Each joint of a six-axis arm has a ball bearing that must hold the motor shaft in both directions. This part keeps the bearing in its seat. 18,000 are needed a year.

- Datum: the bearing's outer face, z = 0. Its outer ring reaches from 21 to 24 mm across.
- The aluminium plate around it has a flat floor at z = −0.15, out to 35.4 mm across, with three M2 threads on a 28.5 circle, 120° apart.
- Thrust away from the seat: up to 240 N, of which 170 N comes from the joint's gear and 70 N from the springs that preload the shaft's bearings.
- A brake ring 20 mm across turns inside the part, from z = 1.5 up.
- A brake star sweeps over everything at z = 3, so the top must be smooth and clear of it.
- Indoor air, some brake dust.

A flat ring at 18,000 a year is a blanking job. I take 2 mm DC01 steel, drill and countersink it in a jig, and zinc plate it.

The bore is 21 mm. It covers the whole face of the bearing's outer ring, touches nothing that turns, and leaves the brake ring 0.5 mm a side. The outside is 35 mm, 0.2 mm a side clear in the pocket.

The bearing stands 0.15 mm above the floor, so the screws pull the ring onto the bearing and not onto the plate. The thrust is 240 / 3 = 80 N a screw, or 39 MPa in an M2 thread.

Countersunk heads keep the top flush at z = 2, and the star passes 1 mm above. The 2 mm thickness holds the full depth of the 4.5 mm countersink.

CAD program (FreeCAD, mm):

```python
"""Bearing retainer. It keeps the ball bearing in its seat against a thrust of up to 240 N."""

import math

import FreeCAD as App
import Part
from FreeCAD import Vector

POST_ANGLES = (60, 180, 300)
BEARING_LIP_D = 21
RETAINER_D = 35
RETAINER = 2
RETAINER_CIRCLE = 14.25
M2_CLEAR, M2_SINK_D = 2.2, 4.5  # ISO 10642


def ring(bore, outside, height):
    return Part.makeCylinder(outside / 2, height).cut(Part.makeCylinder(bore / 2, height))


def around(radius, angles, z=0):
    return [
        Vector(radius * math.cos(math.radians(angle)), radius * math.sin(math.radians(angle)), z)
        for angle in angles
    ]


def retainer_screws(z):
    return around(RETAINER_CIRCLE, POST_ANGLES, z)


down = Vector(0, 0, -1)
retainer = ring(BEARING_LIP_D, RETAINER_D, RETAINER)
for screw in retainer_screws(RETAINER):
    retainer = retainer.cut(Part.makeCylinder(M2_CLEAR / 2, RETAINER, screw, down))
    # 90 degree countersink: the cone is as deep as its radius
    retainer = retainer.cut(Part.makeCone(M2_SINK_D / 2, 0, M2_SINK_D / 2, screw, down))

result = retainer
Part.show(result)
```
